- Keeps two 1.6 mm glass-epoxy plates apart where they clamp a drone's arm, so that the bolts don't crush the arm.
- The arm is a 19.05 mm square aluminium tube with 1 mm walls; both plates must lie flat on it.
- An M3 bolt runs through each spacer. Measured from the rotor axis, with x along the arm, the bolts stand at (-15.5, ±15) and (19.5, 0) mm. The tube's end is at x = 15 mm.
- Carries the bolt's clamping force, perhaps 1,000 N, under motor vibration.
- Outdoors; 24,000 a year.

Length is the size that matters. If the spacer is much shorter than the tube is high, the bolts load the thin tube walls; if longer, the plates sit loose on the tube. An extruded tube can be 0.1 mm or more under its nominal height, and there a 19.05 mm spacer would leave the plates loose. So the spacer is 18.85 mm long, with a tolerance of +0.05/0 mm: 0.05 to 0.1 mm less than a tube of 18.95 mm. Each plate then bends by up to 0.05 mm to grip that tube, which takes only some 60 N of a bolt's 1,000 N; on a tube of 19.05 mm it bends by up to 0.1 mm, for some 120 N. Each batch of tubes is measured before its spacers are turned. If the lowest is under 18.95 mm, its height goes into the program as TUBE_LOW, and the spacer shortens with it.

It is turned from 6061-T6 bar, drilled 3.3 mm for the M3 bolt, parted and faced to length, then anodised black.

The outside diameter is 8 mm. At the arm's tip that leaves 0.5 mm to the sawn end of the tube, where 9 mm would touch it. Each end still has about 34 mm² of face after the 0.3 mm outer chamfer, so 1,000 N of clamping presses the laminate with about 29 MPa.

CAD program (CadQuery, mm):

```python
"""Mount spacer, drawn about its own bolt's axis (not the rotor's), with its lower end at z = 0."""

import cadquery as cq

TUBE_LOW = 18.95  # lowest tube height in the batch; nominal is 19.05
LENGTH = TUBE_LOW - 0.1  # tolerance +0.05/0, so that the plates grip the lowest tube
M3_CLEAR = 3.3
SPACER_D = 8.0
EDGE = 0.3  # chamfer on the outer edge of each end

result = (
    cq.Workplane("XY")
    .circle(SPACER_D / 2)
    .extrude(LENGTH)
    .edges("%CIRCLE")
    .chamfer(EDGE)
    .faces(">Z")
    .workplane()
    .hole(M3_CLEAR)
)
```
